- Holds and cushions the camera in a quadcopter's nose. On its back, the craft's front must stay 15 mm or more off the ground.
- Datum: the craft's centre, nose toward -y, deck at z = 0.
- Posts: 4 mm across, 25 mm tall, at (±10.5, -26.5). A 1.5 mm top plate lies on them and slides in from behind.
- Camera: 14 mm wide and high, M2 threads in both sides on its tilt axis. Its board's back is 4 mm behind that axis, its lens reaches 10.5 mm ahead. Wires leave to the rear.
- Tilt is set by hand from level to 45 degrees up, with a stop at each end.
- Propellers sweep 44.5 mm round (±54.8, -54.8), between z = 15 and 20. Keep 2 mm away.
- Behind the camera a capacitor, 10 mm across, lies crosswise at y = -23, z = 4.7, from x = -6.8 to 5.8.
- The video antenna leans back from the tail. Its highest point is at y = 74, z = 68.6, and the craft rests on it too when on its back.
- 500 a year.

Between the propellers the nose hits first, so the pod is TPU. It is moulded, parted on the centre plane, with slides for the window and the post sleeves.

Sleeves of 4.1 mm bore slide over the posts. They are as tall as the posts, so the top plate traps the pod without screws.

The window is 14.6 mm wide. A ramped boss on each cheek narrows it to 14.1 mm at the screws, which clamp the camera there. Two wedge-shaped lugs, 3.3 mm wide, meet the camera's board at level and at 45 degrees; a thin lip would give way.

The cheeks are scooped to 1.3 mm, or 1.55 mm with the boss at the screws, and clear the blade tips by more than 2 mm. The lens still stands up to 5 mm ahead of them.

A solid fin rises 23.6 mm above the top plate for landings on the back. A slot under it lets the plate slide in.

The antenna sets the fin's height. On its back the craft rests on the fin and the taller antenna, and leans 12 degrees nose-down. That leaves nearly 19 mm under the 1.3 mm heads of the top plate's front screws, and just over 15 mm once the craft rolls on to a front propeller with its blades stopped at the worst angle, where 15 mm is needed. With a fin 4 mm shorter it would lean 14.5 degrees, and only 14 mm and about 12 mm would be left.

The part in CadQuery (millimetres):

```python
"""Camera pod. Here z = 0 lies 8.5 mm below the deck."""

import math
import cadquery as cq

ARM_T = 3.5
PLATE_T = 1.5
M2_CLEAR = 2.2
M2_HEAD_H = 2
POST_X, POST_Y, POST_D, POST_H = 10.5, 26.5, 4, 25
BOTTOM_Z = M2_HEAD_H
ARM_Z = BOTTOM_Z + PLATE_T
MIDDLE_Z = ARM_Z + ARM_T
DECK_Z = MIDDLE_Z + PLATE_T
TOP_Z = DECK_Z + POST_H
TOP_OUTLINE = [(8.4, 0, 1.5), (6, 3, 2), (6, 10.5, 2), (10, 14.5, 3), (10.4, 20, 6), (17.8, 33.8, 3), (3, 26, 6)]
SLEEVE_D, SLEEVE_BORE, SLEEVE_MOUTH = 6.6, POST_D + 0.1, 5.2  # countersunk below to lead the posts in
RIM_H, RIM_D = 0.3, 5.8  # the top plate bears on a narrow rim on each sleeve
POD_SIDE = [(-22, DECK_Z, 0), (-42, DECK_Z, 1), (-47.5, 17.5, 4), (-37, TOP_Z, 1.5), (-22, TOP_Z, 0)]  # y, z, radius
POD_PLAN = [(13.7, -27.3), (9.6, -42), (8.4, -48)]
POD_WINDOW_W, POD_FLOOR, POD_ROOF = 14.6, 1.8, 1.6
BOSS_D, BOSS_H, BOSS_RAMP = 4, 0.25, 1  # the camera slides up a ramped boss on each cheek, and its screws draw the cheeks on to it
POD_FLOOR_FRONT, POD_ROOF_FRONT = -42.5, -37.3
POD_FLOOR_BACK = -30.4
LUG_W, LUG_FOOT = 3.3, 3  # a lug inside each cheek stops the camera's board at both ends of its tilt
POD_GUSSET = [(4, POD_FLOOR_BACK), (POD_WINDOW_W / 2, POD_FLOOR_BACK), (POD_WINDOW_W / 2, -27)]
CHEEK_X = 8.6
SCOOP_PLAN = [(CHEEK_X, -41, 8), (CHEEK_X, -31.4, 4), (15, -25.8, 0), (20, -25.8, 0), (20, -48, 0), (11, -48, 0)]
SCOOP_LOW, SCOOP_HIGH, SCOOP_BLEND, SCOOP_BACK = 9.5, 33, 5.5, 5  # at both ends the scoop curves out of the cheek
SLOT_W, SLOT_H, SLOT_ANGLE = 2.8, 17, 40
FIN_ROWS = [  # height, front, back, half width
    (33, -37.1, -25.6, 10.5), (34.2, -36.3, -25.7, 6.8), (35.6, -35.2, -25.5, 4.9), (38, -33.4, -24.2, 3.8), (41.7, -31, -22, 3.4), (46.7, -27, -18.8, 2.9),
    (51.7, -22, -15.2, 2.2), (55.4, -17.6, -12.2, 1.7), (57.9, -14.2, -10.5, 1.3), (58.6, -12.8, -10.6, 0.9),  # the tip holds the nose off the ground when the craft lies on its back
]
CAMERA_Y = -36
CAMERA_Z = 21.3
CAMERA_STEEPEST = 45
CAMERA_BOARD_AT = 3
CAMERA_BOARD_T = 1
CAMERA_BACK = CAMERA_BOARD_AT + CAMERA_BOARD_T


def outline(workplane, corners):
    """A closed wire on a workplane, from corners (x, y, radius)."""
    points = [cq.Vector(x, y) for x, y, _ in corners]
    runs = []
    for k, (at, (*_, radius)) in enumerate(zip(points, corners)):
        back, on = (points[k - 1] - at).normalized(), (points[(k + 1) % len(points)] - at).normalized()
        half = math.acos(back.dot(on)) / 2
        reach = radius / math.tan(half)
        runs.append((at + back * reach, at + (back + on).normalized() * (radius / math.sin(half) - radius), at + on * reach, radius))
    last = runs[-1][2]
    wire = workplane.moveTo(last.x, last.y)
    for start, middle, end, radius in runs:
        wire = wire.lineTo(start.x, start.y)
        if radius:
            wire = wire.threePointArc((middle.x, middle.y), (end.x, end.y))
    return wire.close()


def all_round(quarter):
    """The corners of one quarter, mirrored about both axes."""
    half = quarter + [(-x, y, r) for x, y, r in reversed(quarter) if x]
    return half + [(x, -y, r) for x, y, r in reversed(half) if y]


def both_sides(side):
    return side + [(-x, y) for x, y in reversed(side)]


def polar(radius, angle):
    return radius * math.cos(math.radians(angle)), radius * math.sin(math.radians(angle))


def turned(profile):
    """A solid of revolution about z, from points (radius, z)."""
    return cq.Workplane("XZ").polyline(profile).close().revolve(360, (0, 0), (0, 1))


def fin_section(height, front, back, half):
    oval = cq.Wire.makeEllipse(1, 0.5, cq.Vector(0, 0, 0), cq.Vector(0, 0, 1), cq.Vector(1, 0, 0))
    return oval.transformGeometry(cq.Matrix([[half, 0, 0, 0], [0, back - front, 0, (front + back) / 2], [0, 0, 1, height], [0, 0, 0, 1]]))


def sleeve_rim():
    return turned([(0, TOP_Z - RIM_H), (SLEEVE_D / 2, TOP_Z - RIM_H), (RIM_D / 2, TOP_Z), (0, TOP_Z)])


def sleeve_bore():
    r, mouth = SLEEVE_BORE / 2, SLEEVE_MOUTH / 2
    return turned([(0, DECK_Z), (mouth, DECK_Z), (r, DECK_Z + mouth - r), (r, TOP_Z), (0, TOP_Z)])


def lug_outline(workplane):
    """The camera's board lies on the upright face when it looks level, and on the slope at its steepest."""
    tilt, front, floor = math.radians(CAMERA_STEEPEST), CAMERA_Y + CAMERA_BACK, DECK_Z + POD_FLOOR
    ridge = CAMERA_Z - CAMERA_BACK * math.tan(tilt / 2)
    return outline(workplane, [(front, floor, 0), (front, ridge, 0), (-POST_Y, ridge + (-POST_Y - front) / math.tan(tilt), 0.4), (front + LUG_FOOT, floor, 0)])


posts = [(side * POST_X, -POST_Y) for side in (-1, 1)]

plan = outline(cq.Workplane("XY"), SCOOP_PLAN).val()
scoop = outline(cq.Workplane("XY", origin=(0, 0, SCOOP_LOW + SCOOP_BLEND)), SCOOP_PLAN).extrude(SCOOP_HIGH - SCOOP_LOW - 2 * SCOOP_BLEND)
for end, way in ((SCOOP_LOW, 1), (SCOOP_HIGH, -1)):
    sections = [plan.translate(cq.Vector(SCOOP_BACK * (1 - share) ** 2, 0, end + way * share * SCOOP_BLEND)) for share in (0, 0.5, 1)]
    scoop = scoop.union(cq.Solid.makeLoft(sections))
slot_plane = cq.Plane(origin=(POST_X, -POST_Y, CAMERA_Z), xDir=(0, 0, 1), normal=(*polar(1, SLOT_ANGLE - 90), 0))
scoop = scoop.union(cq.Workplane(slot_plane).slot2D(SLOT_H, SLOT_W).extrude(SLEEVE_D))
scoop = scoop.mirror("YZ", union=True)

pod = (
    cq.Workplane("XY", origin=(0, 0, DECK_Z))
    .polyline(both_sides([(POST_X, -POST_Y), *POD_PLAN]))
    .close()
    .extrude(POST_H)
    .pushPoints(posts)
    .circle(SLEEVE_D / 2)
    .extrude(POST_H)
    .intersect(outline(cq.Workplane("YZ"), POD_SIDE).extrude(2 * POST_X, both=True))
)

window = cq.Workplane("XY", origin=(0, 0, DECK_Z + POD_FLOOR)).rect(POD_WINDOW_W, 4 * POST_Y).extrude(POST_H - POD_FLOOR - POD_ROOF)
pod = pod.cut(window)
for front, z in ((POD_FLOOR_FRONT, DECK_Z), (POD_ROOF_FRONT, TOP_Z - POST_H / 2)):
    pod = pod.cut(cq.Workplane("XY", origin=(0, front - POST_Y, z)).box(POD_WINDOW_W, POST_Y, POST_H / 2, centered=(True, False, False)))

deck = cq.Workplane("XY", origin=(0, 0, DECK_Z))
gussets = deck.polyline(POD_GUSSET).close().extrude(POD_FLOOR).mirror("YZ", union=True)
floor_opening = cq.Workplane("XY", origin=(0, 0, DECK_Z)).rect(POD_WINDOW_W, -2 * POD_FLOOR_BACK).extrude(POD_FLOOR).cut(gussets)
pod = pod.cut(floor_opening)

for x in (-POD_WINDOW_W / 2, POD_WINDOW_W / 2 - LUG_W):
    pod = pod.union(lug_outline(cq.Workplane("YZ", origin=(x, 0, 0))).extrude(LUG_W))
for side in (-1, 1):
    boss = cq.Solid.makeCone(
        BOSS_D / 2 + BOSS_RAMP, BOSS_D / 2, BOSS_H, cq.Vector(side * POD_WINDOW_W / 2, CAMERA_Y, CAMERA_Z), cq.Vector(-side, 0, 0)
    )
    pod = pod.union(boss)

pod = pod.union(cq.Solid.makeLoft([fin_section(*row) for row in FIN_ROWS]))
pod = pod.cut(cq.Workplane("XY", origin=(0, -POST_Y, DECK_Z)).box(POD_WINDOW_W, POST_Y, POST_H, centered=(True, False, False)))

top_plate = (
    outline(cq.Workplane("XY", origin=(0, 0, TOP_Z - RIM_H)), all_round(TOP_OUTLINE))
    .offset2D(0.3)
    .extrude(PLATE_T + 2 * RIM_H)
    .pushPoints(posts)
    .circle(SLEEVE_D / 2 + 0.3)
    .extrude(PLATE_T + 2 * RIM_H)
)
pod = pod.cut(top_plate)  # the top plate slides under the fin

for x, y in posts:
    pod = pod.union(sleeve_rim().translate((x, y, 0))).cut(sleeve_bore().translate((x, y, 0)))
pod = pod.cut(scoop)
pod = pod.cut(cq.Workplane("YZ", origin=(0, CAMERA_Y, CAMERA_Z)).circle(M2_CLEAR / 2).extrude(2 * POST_X, both=True))

result = pod
```
